In a holder for two AA cells, one contact must press on the flat minus end of a cell and carry up to 1 A. It is fixed by a rivet with a 3 mm shank and a 4.8 mm head, 0.5 mm high, on the cell's axis, and sits on a flat solder tag, whose disc is 5.4 mm across and 0.3 mm thick and lies on the holder's end wall. Between the tag and the cell's end there are 2.5 to 3.9 mm, depending on the cell's length. The cell needs at least 2 N to keep contact while the car shakes. The floor lies 7.2 mm below the axis. Yearly need: 50,000.

The contact must flatten to 2.5 mm and still push, so it is a cone whose coils sink partly into each other. It is wound from 0.5 mm spring steel wire and nickel plated for contact.

Four turns run from a mean radius of 4 mm down to 2.8 mm and stand about 8.5 mm high when free. The rate is 79,000 × 0.5⁴ / (16 × 4 × 6.8 × 23.8) = 0.48 N/mm. That gives 2.2 N on the shortest cell while the base coil stays level with the tag. The coil is wider than the tag, though, and can sink 0.3 mm to the wall; (8.5 - 3.9 - 0.3) × 0.476 = 2.05 N is then left, just over the 2 N needed. On the longest the widest coils already lie flat, which raises the force to about 3.5 N. Pressed solid it is about 2.1 mm high, so it never goes solid.

The wire starts as an eye of 240 degrees with a 3.2 mm opening, which goes round the shank and lies wholly under the rivet's head. A flat half turn leads from there out to the base coil.

The model, in CadQuery:

```python
"""Minus spring. An eye for the eyelet, a flat half turn out to the base coil, and the cone; drawn free, as the holder is empty."""

from math import cos, pi, radians, sin
import cadquery as cq

SPRING_WIRE, SPRING_EYE_R, SPRING_BASE_R, SPRING_TIP_R = 0.5, 1.85, 4, 2.8
SPRING_TURNS = 4
SPRING_H = 8
MINUS_EYE = 240


def polar(r, angle):
    return r * cos(radians(angle)), r * sin(radians(angle))


def contact_spring(flat_part):
    """Wire that lies flat on z = 0, the tag's face, up to (0, -SPRING_BASE_R), and from there winds anticlockwise into a cone."""
    count = 12 * SPRING_TURNS
    cone = [(*polar(SPRING_BASE_R + (SPRING_TIP_R - SPRING_BASE_R) * k / count, 30 * k - 90), SPRING_H * k / count) for k in range(count + 1)]
    coils = cq.Workplane("XY", origin=(0, 0, SPRING_WIRE / 2)).spline(
        cone,
        tangents=[(1, 0, 0), (1, 0, SPRING_H / SPRING_TURNS / (2 * pi * SPRING_TIP_R))],
        scale=False,
    )
    spring = cq.Workplane("XY")
    for path in [*flat_part, coils]:
        start = cq.Plane(origin=path.val().positionAt(0), xDir=(0, 0, 1), normal=path.val().tangentAt(0))
        spring = spring.union(cq.Workplane(start).circle(SPRING_WIRE / 2).sweep(path))
    return spring


flat = cq.Workplane("XY", origin=(0, 0, SPRING_WIRE / 2))
eye = flat.moveTo(*polar(SPRING_EYE_R, 90 - MINUS_EYE)).threePointArc(
    polar(SPRING_EYE_R, 90 - MINUS_EYE / 2), (0, SPRING_EYE_R)
)
half_turn = flat.moveTo(0, SPRING_EYE_R).threePointArc(
    (-(SPRING_EYE_R + SPRING_BASE_R) / 2, (SPRING_EYE_R - SPRING_BASE_R) / 2), (0, -SPRING_BASE_R)
)

result = contact_spring([eye, half_turn])
```
